Four pipetting needles stand in a row and spread from 9 mm pitch to 57 mm. Each needs a carrier. Datum: the needle's axis, at the height of the lead screws; x is the direction of spread.

- The carrier's own screw runs at y = 22. Its round plastic nut is 16 mm across and 17 mm long, and guides the carrier.
- A fixed 6 mm rod at y = 0, z = +7 only keeps it from turning.
- The needle has an M5 stud, 10 mm long. Its shoulder seats at z = −15, and its tip is 250 mm lower.
- The two outer carriers are turned half round to the two inner ones, so a neighbour's nut must pass alongside at y = −22.
- A plate closes the space above z = +23.

Drive force is up to 60 N. The tip may swing 1.5 mm either way across the row. We need 80 a year.

The closest pitch sets the thickness: 8.8 mm leaves 0.2 mm between carriers at 9 mm. The 17 mm nut is longer than that, so it is glued into a 16.1 mm bore and stands out on one side.

The outline is 42 × 30 mm. It stops 8 mm beyond the needle on the far side, which leaves 6 mm to a neighbour's nut. Around its own nut at least 3.9 mm of metal remains.

The rod's hole is 6.2 mm, so that rod and screw don't fight over the guiding. That play, 0.1 mm each way over the 23 mm between rod and screw, lets the tip 265 mm below the screw swing about 1.1 mm. It is within the limit.

The M5 hole is 13 mm deep and ends 6 mm short of the rod's bore. Milled 6061, anodised, keeps the moving part light.

The part in build123d (millimetres):

```python
"""Needle carrier. The origin lies on the needle's axis, 35 mm above the lead screws."""

from build123d import *

DOWN = (0, 0, -1)
RIGHT = (1, 0, 0)
CUT = Mode.SUBTRACT


def span(width, middle=0):
    return middle - width / 2, middle + width / 2


def facing(point, way):
    return Plane(origin=point, z_dir=way).location


SPREAD_Z = -35
SPREAD_Y = 22
NEEDLE_PITCHES = (9, 57)
GUIDE_ROD_Z = -28
GUIDE_ROD_D = 6
SPREAD_NUT_D = 16
CARRIER_T = NEEDLE_PITCHES[0] - 0.2


def prism(plane, corners, along, mode=Mode.ADD):
    """An outline of (u, v) or (u, v, radius) corners, extruded between two distances from the plane."""
    with BuildSketch(plane.offset(along[0])) as outline:
        Polygon(*[c[:2] for c in corners], align=None)
        for u, v, r in (c for c in corners if len(c) > 2 and c[2]):
            fillet(outline.vertices().sort_by_distance((u, v, 0))[0], r)
    extrude(outline.sketch, along[1] - along[0], dir=plane.z_dir, mode=mode)


def oblong(us, vs, r=0):
    return [(us[0], vs[0], r), (us[1], vs[0], r), (us[1], vs[1], r), (us[0], vs[1], r)]


def stub(d, points, way, length, mode=Mode.ADD):
    with Locations(*[facing(p, way) for p in points]):
        Cylinder(d / 2, length, align=(Align.CENTER, Align.CENTER, Align.MIN), mode=mode)


def drill(d, points, way, depth):
    """Holes whose mouths look along way."""
    stub(d, points, tuple(-v for v in way), depth, CUT)


half = CARRIER_T / 2
with BuildPart() as carrier:
    prism(Plane.YZ, oblong((-8, SPREAD_Y + 12), span(30, SPREAD_Z), 2), span(CARRIER_T))
    drill(SPREAD_NUT_D + 0.1, [(half, SPREAD_Y, SPREAD_Z)], RIGHT, CARRIER_T)
    drill(GUIDE_ROD_D + 0.2, [(half, 0, GUIDE_ROD_Z)], RIGHT, CARRIER_T)
    drill(5, [(0, 0, SPREAD_Z - 15)], DOWN, 13)

result = carrier.part
```
